The inside of a drawn copper lid needs a soft, dark red lining, on which the shut lid also rests.

- Lid inside: 104.4 x 75.9 mm and 9.2 mm deep, with 4.2 mm corners and a 2.7 mm radius where skirt meets top.
- Gap from the lid's bare skirt to the chest's walls: 2.2 mm at the ends, 2.9 mm in front, 3.0 mm behind. The front skirt swings about 0.4 mm inward as the lid rises.
- Rivet ends under the top: two, 4.4 mm wide and 1.5 mm high, 32 mm behind the lid's centre and 9 mm each side of the middle. None may stand out of the lining.
- Rivet tails in the front skirt: two, 3.75 mm wide and 0.5 mm high, 4.75 mm above its lower edge, at the same spacing.
- Hinge knuckles reach 0.3 mm above the rear skirt's lower edge, in a notch 33 mm long and 1 mm high.
- Upper rivet heads on the chest's walls, two to a wall: 8 mm wide, with a rim 1.2 mm high that reaches 0.2 mm above the shut lid's lower edge.
- 3,000 a year.

Felt cushions the lid on the rim and can be shaped. It is steamed and stretched over a pad into one skin that covers top, corners and skirt, then trimmed. Flat pieces would leave joints round the edge and bare copper in the corners.

The thickness is 1.5 mm. That brings the felt level with the rivet ends under the top, and on the skirt it still leaves 0.7 mm at the ends and 1.4 mm in front, enough for the inward swing.

Four holes of 4.5 mm go round the rivet ends, so the felt lies flat against the metal instead of bulging over them. The lower edge stops 0.5 mm short of the skirt's. At the rear this keeps the felt 0.2 mm off the turning knuckles, though in the notch it hangs 0.5 mm below the copper. At the ends it keeps the felt 0.3 mm above the rivet heads, which stand out further than the 0.7 mm left there. Outside the notch the copper edge hides it. The skin is glued in after the rivets are closed.

The model, in FreeCAD:

```python
"""Lid lining. One skin of felt over top, corners and skirt."""

import FreeCAD as App
import Part
from FreeCAD import Vector

BODY_W = 70
SHEET = 0.8
FELT = 1.5
BORE_R = 1.3
BODY_LEAF_T = 1.2
LID_RIVET_X = 32
LID_W, LID_L, LID_H, LID_CORNER_R, LID_EDGE_R = 77.5, 106, 10, 5, 3.5
LINING_SETBACK, TAIL_HOLE_D = 0.5, 4.5
PIN_X = BODY_W / 2 + BODY_LEAF_T + BORE_R
LID_X = PIN_X + BORE_R - LID_W / 2
PLATE_H = 9.5
PLATE_PITCH = 18


def rivet_pair(x, z):
    """Where the two rivets of a latch plate or hinge leaf enter a face."""
    return [Vector(x, side * PLATE_PITCH / 2, z) for side in (-1, 1)]


def lid_form(inset, rim=0):
    """The lid's solid shape, less inset all round, from the height rim upward."""
    width, length, top = LID_W - 2 * inset, LID_L - 2 * inset, LID_H - inset
    form = Part.makeBox(width, length, top - rim, Vector(-width / 2, -length / 2, rim))
    upright = [e for e in form.Edges if abs(e.Vertexes[0].Z - e.Vertexes[-1].Z) > 1e-6]
    form = form.makeFillet(LID_CORNER_R - inset, upright)
    upper = [e for e in form.Edges if all(abs(v.Z - top) < 1e-6 for v in e.Vertexes)]
    return form.makeFillet(LID_EDGE_R - inset, upper)


def lid_rivets():
    """Where the catch rivets enter the front skirt, and the hinge rivets the top."""
    skirt = rivet_pair(-LID_W / 2, PLATE_H / 2)
    top = rivet_pair(LID_RIVET_X - LID_X, LID_H)
    return [(skirt, Vector(1, 0, 0)), (top, Vector(0, 0, -1))]


lining = lid_form(SHEET, LINING_SETBACK).cut(lid_form(SHEET + FELT))
for rivets, inward in lid_rivets():
    for point in rivets:
        lining = lining.cut(Part.makeCylinder(TAIL_HOLE_D / 2, LID_EDGE_R, point, inward))

result = lining
Part.show(result)
```
